Where a planing boat's forebody lands on waves, a cross member must hold the bottom in shape. At its station, with heights from the keel line aft, the inside of the bottom is 112 mm up at the centre. The chines are 752 mm out and 486 mm up, and the knuckles 982 mm out and 780 mm up. From there the sides stand upright to 830 mm, where the shoulders begin to run inboard, to 824 mm out at 900 mm. The bottom plating is 6 mm thick. A keel plate 10 mm thick runs through, its top 195 mm up. Neighbouring members stand 350 mm away, and slamming reaches 50 kPa. Bilge water has to pass along the bottom, and the space above 400 mm should stay open between the sides. One per boat, ten a year.

Slamming over a 350 mm pitch loads the member with 17.5 kN/m. Taken as a beam of 1.5 m from chine to chine, it has to carry 4.9 kN m. I fill the V solid up to 400 mm. Even if only the 205 mm above the keel notch counts, a 6 mm web gives 6 × 205² / 6 = 42,000 mm³ and 117 MPa. The free top edge has no weld here, so 5052-H32 keeps its full strength there. At the notch, beside the weld, the bottom plating takes most of the load.

The weak spot lies further out, where only a band is left between the bottom and the open space. With a band 72 mm deep, square to the bottom, the solid part would end 425 mm from the centre. The moment there is still 17.5 / 2 × (0.75² − 0.425²) = 3.3 kN m. Even with 350 mm of the bottom plating as its flange, such a band has only 10,800 mm³. That gives 310 MPa, and 5052-H32 yields at 160 to 195 MPa. So I make the band 140 mm deep along the bottom, out to the chines. The solid part then ends 273 mm out, where 4.3 kN m on 37,500 mm³ gives 114 MPa. This costs some of the open space above 400 mm: at its foot it is 545 mm wide instead of 850 mm.

Above the chines the web continues as a band 80 to 100 mm wide up each side, which ties bottom, side and shoulder together and leaves the middle open. A 10.4 mm slot drops over the keel plate, and two 40 mm holes beside it let bilge water through. Their lower edges stand 45 mm above the bottom at the centre, so alone they would keep about a third of a litre ahead of the floor. To drain that too, the web's two bottom corners beside the slot are cut off on a radius of 30 mm. Outline, slot and holes are all laser-cut in one flat piece.

The part in CadQuery (millimetres):

```python
"""Fore floor, drawn flat: x to starboard, y up from the keel line aft, its thickness along z toward the stern.

The hull form that it is cut from has x aft from the stem, y to starboard and z up from the keel line aft.
"""

import math
import cadquery as cq

HALF_BEAM = 1180
BOW_START, BOW_RADIUS = 3300, 5400  # the sheer runs parallel abaft this, and in one arc ahead of it
KNUCKLE_Z, SHEER_Z, DECK_Z = 780, 830, 900
DEADRISE, KEEL_START, KEEL_RADIUS = 20, 3200, 8600
SHOULDER_WIDTH = 110
FLARE = 0.6
RISE = math.tan(math.radians(DEADRISE))
BOTTOM_RULING, SIDE_RULING = (0.7, 1, RISE), (0.6, -FLARE, -1)
SHOULDER_RULING = (160, -SHOULDER_WIDTH, DECK_Z - SHEER_Z)
THICK = 6
KEEL_Z = THICK * math.cos(math.radians(DEADRISE))  # inside the bottom plating
KEEL_T, KEEL_DEPTH, FRAME_DEPTH, SOLE_Z = 10, 80, 80, 400
SLAM_FRAMES = (1850, 2470, 3015)
BAND_RISE, DRAIN_RADIUS = 156, 30  # the band along the bottom, measured upright: 140 square to the bottom
SIDES = (-1, 1)


def sheer_plan(x):
    """The half-breadth of the sheer line."""
    return HALF_BEAM - BOW_RADIUS + math.sqrt(BOW_RADIUS ** 2 - max(BOW_START - x, 0) ** 2)


def forefoot(x):
    """The height of the keel line above its run aft."""
    return KEEL_RADIUS - math.sqrt(KEEL_RADIUS ** 2 - max(KEEL_START - x, 0) ** 2)


def ruled_side(x, ruling, start_z, z):
    """The point at height z where the side, ruled from the sheer line at start_z, crosses the frame at x."""
    t = (z - start_z) / ruling[2]
    return sheer_plan(x - t * ruling[0]) + t * ruling[1], z


def bottom_point(x, y):
    return y, KEEL_Z + y * RISE + forefoot(x - y * BOTTOM_RULING[0])


def hull_section(x):
    side = [ruled_side(x, SIDE_RULING, KNUCKLE_Z, KNUCKLE_Z * i / 20) for i in range(21)]
    shoulder = [
        ruled_side(x, SHOULDER_RULING, SHEER_Z, SHEER_Z + (DECK_Z - SHEER_Z) * i / 4) for i in range(5)
    ]
    bottom = [bottom_point(x, 1000 * i / 20) for i in range(21)]
    topsides = (
        cq.Workplane("XY")
        .lineTo(*side[0])
        .spline(side[1:], includeCurrent=True)
        .lineTo(*shoulder[0])
        .spline(shoulder[1:], includeCurrent=True)
        .lineTo(0, DECK_Z)
        .close()
        .extrude(THICK)
    )
    above_bottom = (
        cq.Workplane("XY")
        .moveTo(*bottom[0])
        .spline(bottom[1:], includeCurrent=True)
        .lineTo(bottom[-1][0], DECK_Z + 100)
        .lineTo(0, DECK_Z + 100)
        .close()
        .extrude(THICK)
    )
    return topsides.intersect(above_bottom).mirror("YZ", union=True)


KEEL_SEAT = KEEL_Z + RISE * KEEL_T / 2  # the bar's corners lie in the V


def keel_notch(x, width=KEEL_T + 0.4):
    top = forefoot(x - BOTTOM_RULING[0] * KEEL_T / 2) + KEEL_SEAT + KEEL_DEPTH + 0.3
    return cq.Workplane("XY").rect(width, 2 * top).extrude(THICK)


def both_sides(y, z):
    return [(side * y, z) for side in SIDES]


x = SLAM_FRAMES[0]
floor = SOLE_Z
keel_y = bottom_point(x, 0)[1]

outline = hull_section(x)
opening = (
    outline.translate((FRAME_DEPTH, FRAME_DEPTH / 2, 0))
    .intersect(outline.translate((-FRAME_DEPTH, FRAME_DEPTH / 2, 0)))
    .intersect(outline.translate((0, BAND_RISE, 0)))  # the deeper band out to the chines
    .intersect(cq.Workplane("XY").box(3 * HALF_BEAM, 1000, THICK, centered=(True, False, False)).translate((0, floor, 0)))
)
below_top = cq.Workplane("XY").box(
    3 * HALF_BEAM, SHEER_Z + FRAME_DEPTH / 4, THICK, centered=(True, False, False)
)
limber_holes = cq.Workplane("XY").pushPoints(both_sides(60, keel_y + 65)).circle(20).extrude(THICK)
# corners cut off beside the keel plate, to drain the last water
drain = cq.Workplane("XY").center(0, keel_y).circle(DRAIN_RADIUS).extrude(THICK)

plate = (
    outline.cut(opening)
    .intersect(below_top)
    .cut(keel_notch(x))
    .cut(limber_holes)
    .cut(drain)
)

result = plate
```
